- This is the left wall of a cage for four plug-in circuit cards in a battery cabinet. It joins the control panel to the backplane and guides the cards.
- Datum: middle of the cards, back face of the panel, lower edge of the backplane.
- Boards: 73 mm wide, 1.6 mm thick, their mid-planes at heights 17.3, 54.3, 100.3 and 171.3. Their sockets' mouths lie 142 mm back and accept an error of 1.5 mm each way.
- Panel: 3.4 mm holes for M3 screws, 48 mm to the left at heights 31, 68 and 142, and 86 mm to the left at 72, 136 and 185.
- Breaker: its face comes through a window in the panel, with 1 mm of play all round. The near side of the face is 94 mm to the left, at heights 1.5 to 58.5.
- Backplane: front face 156 mm back, 205 mm high, with 3.2 mm holes 50 mm to the left at heights 12.5 and 192.5.
- A bundle of six leads runs along the outside at height 140, held 65 and 110 mm back.
- Load: the push of plugging in a card. At most 24 V; the cage is earthed.
- Yearly need: 1,000.

A card must find its socket without being seen, so the wall itself does the guiding. For each board two lips, 100 mm long, are formed out of the sheet and stand 4 mm inward. They leave a gap of 2 mm for a board of 1.6 mm, and overlap its edge by 3 mm. With the wall 37.5 mm from the middle, a board can be off by 0.2 mm in height and 1 mm sideways, inside the 1.5 mm that the socket accepts. No separate guides are needed.

The cheek is cut and folded from 1.5 mm galvanised steel, whose bare threads also carry the earth. Both flanges turn outward and leave the space between the walls to the cards. The front one reaches 92 mm from the middle, to hold the screws at 86 with 6 mm from their centres to the edge. At 94 mm its edge would stand 1 mm into the breaker's window and touch the breaker's face, with no gap for scatter. At 92 mm it ends 1 mm short of the window and 2 mm from the breaker.

All eight M3 holes have collars 1.3 mm high, for 2.8 mm of thread. They point into the cage's depth, so panel and backplane lie flat. Two pairs of slots take the ties of the lead bundle.

The model, in build123d:

```python
"""Left cage cheek."""

from build123d import *

FRAME_T = 2
COVER_T = 1.5
M3 = 3
LOW_COLLAR_H = 1.3
POST_FRONT = -385
TIE_SLOT, TIE_SPAN = (10, 4), 12  # pairs of slots for cable ties
BOARD_T = 1.6
CARD_X = 16
CARD_SCREW = 48
CAGE_SCREW, CAGE_SCREW_Z = 86, (222, 286)
MONITOR_A, MONITOR_B = (165, 36, 16, CARD_SCREW), (202, 36, 16, CARD_SCREW)
LINK_CARD, SUPPLY_CARD = (248, 60, 44, CARD_SCREW), (319, 36, 16, CAGE_SCREW)
CARDS = (MONITOR_A, MONITOR_B, LINK_CARD, SUPPLY_CARD)
CAGE_IN, CAGE_D, CAGE_Z0, CAGE_Z1, CAGE_FLANGE = 37.5, 156, 150, 355, 92  # the flange ends 2 short of the breaker's face
CAGE_TIE_Y, CAGE_TIE_Z = (-275, -320), 290
CARD_GUIDE_L, CARD_GUIDE_GAP, CARD_GUIDE_H = 100, 2, 4
BACKPLANE_W, BACKPLANE_HOLES = 116, (100, 180)
CUT = Mode.SUBTRACT
SIGNS = (-1, 1)


def at_x(x):
    """Sketch plane with y across and z up; it extrudes to the right."""
    return Plane.YZ.offset(x)


def at_y(y):
    """Sketch plane with x across and z up; it extrudes to the front."""
    return Plane.XZ.offset(-y)


def at_z(z):
    return Plane.XY.offset(z)


def grid(us, vs):
    return [(u, v) for v in vs for u in us]


def corners(size, middle=(0, 0)):
    return [(middle[0] + u * size[0] / 2, middle[1] + v * size[1] / 2) for u, v in grid(SIGNS, SIGNS)]


def discs(plane, d, spots=((0, 0),)):
    with BuildSketch(plane) as sketch:
        with Locations(*spots):
            Circle(d / 2)
    return sketch.sketch


def pads(plane, w, h, spots=((0, 0),), r=0):
    with BuildSketch(plane) as sketch:
        with Locations(*spots):
            RectangleRounded(w, h, r) if r else Rectangle(w, h)
    return sketch.sketch


def strip(plane, line, t, radii=None, r=None):
    """Section of bent sheet. The metal lies left of the line; inside radii are radii[number of the corner], or r, or t."""
    face = [Vector(*p) for p in line]
    lefts = [Vector(a.Y - b.Y, b.X - a.X).normalized() for a, b in zip(face, face[1:])]
    pairs = list(zip([lefts[0], *lefts], [*lefts, lefts[-1]]))
    back = [p + (a + b) * (t / (1 + a.dot(b))) for p, (a, b) in zip(face, pairs)]
    with BuildSketch(plane) as sketch:
        Polygon(*[(p.X, p.Y) for p in face + back[::-1]], align=None)
        for k in range(1, len(face) - 1):
            inside = (radii or {}).get(k, r or t)
            inner, outer = (back[k], face[k]) if pairs[k][0].cross(pairs[k][1]).Z > 0 else (face[k], back[k])
            fillet(sketch.vertices().sort_by_distance(inner)[0], inside)
            fillet(sketch.vertices().sort_by_distance(outer)[0], inside + t)
    return sketch.sketch


def pierce(sketch, reach):
    """Cuts the sketch through what lies within reach on both sides of its plane."""
    steps = [(face, face.normal_at() * reach) for face in (sketch if isinstance(sketch, list) else sketch.faces())]
    add([Solid.extrude(face.moved(Pos(-step)), 2 * step) for face, step in steps], mode=CUT)


def collars(plane, d, t, spots, high):
    """Extruded, tapped holes in a sheet; they rise from its face on the plane."""
    extrude(discs(plane, d + t, spots), high)
    pierce(discs(plane, d, spots), max(t, abs(high)))


def tie_slots(plane, spots, upright=False):
    """A pair of slots at each spot, for a tie round wires that run across the plane, or up it."""
    order = -1 if upright else 1
    pairs = [(u + du, v + dv) for u, v in spots for du, dv in ((0, s * TIE_SPAN / 2)[::order] for s in SIGNS)]
    pierce(pads(plane, *TIE_SLOT[::order], pairs), FRAME_T)


CARD_SPOTS = [(CARD_X + x, foot + up) for foot, _, up, left in CARDS for x in (-left, CARD_SCREW)]
CAGE_SPOTS = grid((CARD_X - CAGE_SCREW, CARD_X + CAGE_SCREW), CAGE_SCREW_Z)
BACKPLANE_SPOTS = corners(BACKPLANE_HOLES, (CARD_X, (CAGE_Z0 + CAGE_Z1) / 2))


def mirrored(shape, *planes):
    with BuildPart() as part:
        add(shape)
        for plane in planes:
            mirror(about=plane, mode=Mode.REPLACE)
    return part.part


def cage_cheek(side):
    """The right wall of the card cage, with the tapped holes of the given side."""
    t, lip = COVER_T, CARD_GUIDE_H
    with BuildPart() as part:
        extrude(strip(at_z(0), [(BACKPLANE_W / 2, CAGE_D), (CAGE_IN, CAGE_D), (CAGE_IN, 0), (CAGE_FLANGE, 0)], t), CAGE_Z1 - CAGE_Z0)
        collars(at_y(t), M3, t, [(abs(x - CARD_X), z - CAGE_Z0) for x, z in CARD_SPOTS + CAGE_SPOTS if (x - CARD_X) * side > 0], -LOW_COLLAR_H)
        collars(at_y(CAGE_D - t), M3, t, [(x - CARD_X, z - CAGE_Z0) for x, z in BACKPLANE_SPOTS[1::2]], LOW_COLLAR_H)
        tie_slots(at_x(CAGE_IN), [(y - POST_FRONT, CAGE_TIE_Z - CAGE_Z0) for y in CAGE_TIE_Y])
        # Two lips guide each card
        boards, off, slot = [card[0] + t + BOARD_T / 2 - CAGE_Z0 for card in CARDS], (CARD_GUIDE_GAP + t) / 2, lip + t / 2
        pierce(pads(at_x(CAGE_IN), CARD_GUIDE_L, slot, [(CAGE_D / 2, z + s * (off + slot / 2)) for s, z in grid(SIGNS, boards)]), t)
        extrude(pads(at_x(CAGE_IN - lip), CARD_GUIDE_L, t, [(CAGE_D / 2, z + s * off) for s, z in grid(SIGNS, boards)]), lip + t)
    return part.part


result = mirrored(cage_cheek(-1), Plane.YZ)
```
